Please design the central tube of a chain tensioner. It carries a ratchet gear at its middle and a threaded nut at each end, and turns inside a handle. All positions are from its middle.

- Gear: 13 mm wide, centred, bore 36.2 mm, with a 5 mm hole straight across. It must not slip at 205 N·m.
- Handle: two cheeks with 36.4 mm bores, 7 to 16.5 mm out on each side. The tube goes in endways through a cheek, then the gear, then the other cheek.
- Nuts: they butt on at 88 mm each side, 32.5 mm outside, with a socket 28 mm across and 3 mm deep. This joint is permanent.
- Inside: 22 mm screws, each with a 24 mm long pin across its tip, travel to within 4 mm of the middle.

Pull is 24 kN in work and 48 kN at proof. Used outdoors. We need 50,000 a year.

The pull and the 24 mm pins settle the tube. A 26 mm bore, left as drawn, clears the pins' ends by 0.7 mm, so nothing is bored. The material is seamless S355, which welds well and is turned from each end.

The outside is 36 mm, to run in the 36.4 mm cheeks. Under the gear it rises to 36.28 mm: 0.08 mm tight in the gear, yet still 0.12 mm free in the cheek it has to pass. A 1 mm lead at each side starts the press. A press fit alone may slip at 205 N·m, so a 5 mm cross hole takes a pin through gear and tube.

From 55 mm outwards the tube tapers to 32.5 mm, flush with the nuts. A lip of 27.9 mm, 2.9 mm long, centres each nut and backs the weld. The ring left to weld, 32.5 over 28 mm, is 214 mm²: 112 MPa in work and 224 MPa at proof, below the yield of 355 MPa.

CAD program (FreeCAD, mm):

```python
"""Barrel."""

import FreeCAD as App
import Part
from FreeCAD import Vector

BARREL_D = 36
END_D = 32.5
TAPER_FROM, SEAM = 55, 88
TUBE_BORE = 26
LIP_D = 28
LIP_L = 3
LIP_PLAY = 0.1
PRESS, PRESS_LEAD = 0.08, 1  # interference and lead-in of the gear's seat
GEAR_W = 13
GEAR_BORE = 36.2
CROSS_PIN_D = 5

seat, lip, end = (GEAR_BORE + PRESS) / 2, (LIP_D - LIP_PLAY) / 2, SEAM + LIP_L - LIP_PLAY
half = [
    (seat, GEAR_W / 2 - PRESS_LEAD),
    (BARREL_D / 2, GEAR_W / 2),
    (BARREL_D / 2, TAPER_FROM),
    (END_D / 2, SEAM),
    (lip, SEAM),
    (lip, end),
    (TUBE_BORE / 2, end),
]
profile = half + [(x, -z) for x, z in reversed(half)]

outline = Part.makePolygon([Vector(x, 0, z) for x, z in profile + profile[:1]])
barrel = Part.Face(outline).revolve(Vector(0, 0, 0), Vector(0, 0, 1), 360)
cross_pin = Part.makeCylinder(CROSS_PIN_D / 2, 2 * BARREL_D, Vector(-BARREL_D, 0, 0), Vector(1, 0, 0))

result = barrel.cut(cross_pin)
Part.show(result)
```
